Three triggers of a small breaker act on this lever, which turns freely on a 2 mm pin and holds back the latch until one of them moves it. Measured from the pin's axis (back, up) and rightwards from the latch's left face, the 0.8 mm thick latch turns on a stud at (2.0, -10.6), presses its tip up against the lever at (-4.7, -6.3) with about 6 N and must be let go after 0.5 mm; two strikers come forward at 6.5 mm below the pin, 3.0 mm left and 6.3 mm right, from 5.65 mm back and with 2.2 mm of stroke. A heated strip, 1.9 to 10.9 mm to the right, sinks from 2.0 mm above the pin, its free end at 3 mm back. The released latch and its link swing through the space more than 2.5 mm below the pin, from 0 to 4.6 mm right. A reset spring with a 4.6 mm bore sits round the lever's hub, from 8.6 to 10.6 mm right, and turns the lever back. A partition stands 11.9 mm to the right; 100,000 a year.

The tooth decides the material. The latch presses 6 N on 0.5 x 0.8 mm, or 15 MPa, and the bite must not change with damp air. Glass-filled PBT takes the load and swells little. It insulates the triggers from each other as well.

Letting go takes 0.5 / 7.9 rad = 3.6 degrees. A ramp beside the tooth lets the latch climb back.

A paddle runs across both strikers and the strip. Its striking face lies 4.8 mm back, so a striker travels 0.85 mm freely, then releases the latch after another 0.4 mm, well within 2.2 mm. The paddle's top stands 1.5 mm above the pin, 0.5 mm under the cold strip, and overlaps its end by about 2 mm.

Below the pin the paddle is cut away over 5.5 mm, so the latch can swing through. A rib ties it to the 4.2 mm hub. The lever is injection-moulded, and one slide forms the gap.

The part in build123d (millimetres):

```python
"""Trip lever. X runs back and Y up from the pin's axis, Z to the right; the latch's left face lies at Z = -12.4."""

from math import acos, atan2, cos, degrees, hypot, radians, sin
from build123d import *

DRAFT = 0.5
FLOOR = -21
SEAM = -0.5
PIN_RUN = 2.15
STUD = (2, -10.6)
LATCH_X = -12.4
LATCH_REACH = 8
BITE = 0.5
RELIEF = 0.6
PADDLE = [(4.1, 0.9), (4.2, -1.5), (3.7, -4.2), (3.7, -7.5), (4.8, -7.5), (4.8, -4.4), (5.3, -1.8), (5.3, 0.9), (5.1, 1.5), (4.6, 1.5)]  # the bimetal bears on its top
PADDLE_X, PADDLE_GAP, HUB = (-17.3, -2), (-12.7, -7.2), 4.2


def polar(length, angle, start=(0, 0)):
    return start[0] + length * cos(radians(angle)), start[1] + length * sin(radians(angle))


def bearing(a, b):
    """Distance and direction from a to b."""
    return hypot(b[0] - a[0], b[1] - a[1]), degrees(atan2(b[1] - a[1], b[0] - a[0]))


STUD_FAR, STUD_WAY = bearing(STUD, (0, 0))
LATCH_WAY = STUD_WAY + degrees(acos((LATCH_REACH - RELIEF) / STUD_FAR))  # the latch presses just past the main pin, which eases its release
RESET_SPRING_X = -3.6


def polygon(points):
    return Face(Wire.make_polygon(points))


def rectangle(x0, x1, y0, y1, radius=0):
    face = polygon([(x0, y0), (x1, y0), (x1, y1), (x0, y1)])
    return face.fillet_2d(radius, face.vertices()) if radius else face


def drafted(face, root, tip, mode=Mode.ADD, plane=Plane.XY, angle=DRAFT):
    """Extrudes a face from the height root to the height tip, narrowing on the way."""
    solid = Solid.extrude_taper(face, (0, 0, abs(tip - root)), angle)
    add(plane * Pos(Z=root) * (solid if tip > root else solid.mirror(Plane.XY)), mode=mode)


def rib(x0, x1, y0, y1, root, tip, mode=Mode.ADD, plane=Plane.XY):
    drafted(rectangle(*sorted((x0, x1)), *sorted((y0, y1))), root, tip, mode, plane)


def post(at, d, root, tip, mode=Mode.ADD):
    drafted(Pos(*at) * Face(Wire.make_circle(d / 2)), root, tip, mode)


def block(x0, x1, y0, y1, z0, z1, mode=Mode.ADD):
    add(Pos(min(x0, x1), min(y0, y1), min(z0, z1)) * Solid.make_box(abs(x1 - x0), abs(y1 - y0), abs(z1 - z0)), mode=mode)


def rod(at, d, z0, z1, mode=Mode.ADD, plane=Plane.XY):
    add(plane * Pos(*at, min(z0, z1)) * Solid.make_cylinder(d / 2, abs(z1 - z0)), mode=mode)


def on_latch(along, across, swing=0):
    """A point measured from where the latch meets the tooth: away from the stud, and toward the main pin."""
    return polar(across, LATCH_WAY - swing - 90, polar(LATCH_REACH + along, LATCH_WAY - swing, STUD))


left, right = PADDLE_GAP
with BuildPart() as lever:
    for tip in PADDLE_X:
        drafted(polygon(PADDLE[::-1]), LATCH_X, tip)
    block(0, 8, -9, -2.2, left, right, Mode.SUBTRACT)  # the latch swings through here
    post((0, 0), HUB, LATCH_X, SEAM - 0.15)
    rib(1.3, 4.8, -0.7, 0.7, LATCH_X, RESET_SPRING_X - 0.6)
    with BuildSketch(Plane.XY.offset(LATCH_X)):  # the tooth, with a ramp that the latch resets over
        clear = [polar(LATCH_REACH + 0.55, LATCH_WAY - angle, STUD) for angle in (14, 24, 34, 44)]
        Polygon(on_latch(2, -1.3), on_latch(BITE / 2 + 0.02, -1.3), on_latch(BITE / 2 + 0.02, 0.02), on_latch(-BITE / 2, 0.02), on_latch(-BITE / 2, 0.4),
                *clear, (0.5, -1.9), (-1.6, 1.2), on_latch(2.2, 3), align=None)
    extrude(amount=1.5)
    rod((0, 0), PIN_RUN, FLOOR, SEAM, Mode.SUBTRACT)

result = lever.part
```
